At each end of a rover's lidar frame stands a plate that carries the top plate, on which a camera and other equipment sit. With the shelf's top and the back plate's mid-thickness as datums, it fills the 10 mm between the back plate's end and a brace, stands on a shelf that reaches 34 mm forward and 16 mm back, and is held to the back plate's M8 threads at heights of 38 and 108 mm, the brace sharing the lower one. The top plate's underside is at 148 mm, on 15 mm spacers with M4 studs 7 mm long, 28 mm forward and 10 mm back; one plate also has a 24 × 32 mm aerial pad on its outside. Two a year are needed outdoors, each for 33 N of weight and 26 N sideways about 60 mm above the top plate.

Height is what this plate has to get right, since both of them set the level of the camera's platform. It is sawn from 50 × 10 mm 6061 flat bar and its ends are squared to 133 mm. With the 15 mm spacers that puts the top plate at 148 mm.

The 50 mm width matches the shelf's depth. Two 9 mm holes, 9 mm behind the plate's middle, meet the M8 threads and leave a little play for squaring the frame.

The upper end has two M4 threads, 9 mm deep and 38 mm apart. In 10 mm of thickness each keeps 3 mm of metal on either side.

Sideways load bends the plate at the upper M8 hole: 26 N × about 110 mm on (50 − 9) × 10²/6 = 683 mm³ is about 4 MPa. The plate is tumbled at the end.

The model, in build123d:

```python
"""Side plate, lying flat: x runs up from its mid-height, 66.5 mm above the shelf's top, and y to the rear from its middle, 9 mm ahead of the back plate's mid-thickness."""

from build123d import *

VALVE_D = 7.7
TOWER_Y = -247
FRAME_Y = -256
FRAME_DEPTH = 50
SIDE_T = 10
SIDE_H = 133
SIDE_BOLTS = (38, 108)
SPACERS_Y = (-19, 19)
C_MOUNT = 25.4
PITCH = {3: 0.5, 4: 0.7, 5: 0.8, 6: 1, 8: 1.25, 10: 1.5, 12: 1.5, 16: 1.5, 22: 1.5, VALVE_D: 0.794, C_MOUNT: 0.794}  # fine from M12, as on glands
CLEAR = {3: 3.4, 4: 4.5, 5: 5.5, 6: 6.6, 8: 9}
DOWN = (0, 0, -1)
STANDING = (Align.CENTER, Align.CENTER, Align.MIN)


def plain(at, along, d, depth):
    """A drilled hole that starts at a face and runs along a direction."""
    return {"at": list(at), "along": list(along), "d": d, "depth": depth}


def tapped(at, along, size, thread, through=False):
    """A tapped hole; a blind one is drilled two pitches deeper than its thread."""
    return plain(at, along, round(size - PITCH[size] + 0.01, 1), thread + 2 * PITCH[size]) | {"tap": size, "tap_depth": thread + 2 * PITCH[size] * through} | ({"depth": thread + 4 * PITCH[size]} if through else {})


def drill(holes):
    """Cuts holes out of the part that is being built."""
    cutters = []
    for h in holes:
        r, depth = h["d"] / 2, h["depth"]
        if "tap" in h:
            mouth = [(h["tap"] / 2, 0), (h["tap"] / 2, h["tap_depth"]), (r, h["tap_depth"])]
        elif "countersink" in h:
            mouth = [(h["countersink"] / 2, 0), (r, h["countersink"] / 2 - r)]
        else:
            mouth = [(r, 0)]
        half = Face(Wire.make_polygon([(x, 0, z) for x, z in [(0, 0), *mouth, (r, depth), (0, depth + 0.6 * r)]]))
        cutters.append(Plane(h["at"], z_dir=h["along"]).location * Solid.revolve(half, 360, Axis.Z))
    add(cutters, mode=Mode.SUBTRACT)


SIDE_HOLES = [plain((z - SIDE_H / 2, TOWER_Y - FRAME_Y, SIDE_T), DOWN, CLEAR[8], SIDE_T) for z in SIDE_BOLTS]
SIDE_EDGE_HOLES = [tapped((SIDE_H / 2, y, SIDE_T / 2), (-1, 0, 0), 4, 9) for y in SPACERS_Y]

with BuildPart() as plate:
    Box(SIDE_H, FRAME_DEPTH, SIDE_T, align=STANDING)
    drill(SIDE_HOLES + SIDE_EDGE_HOLES)

result = plate.part
```
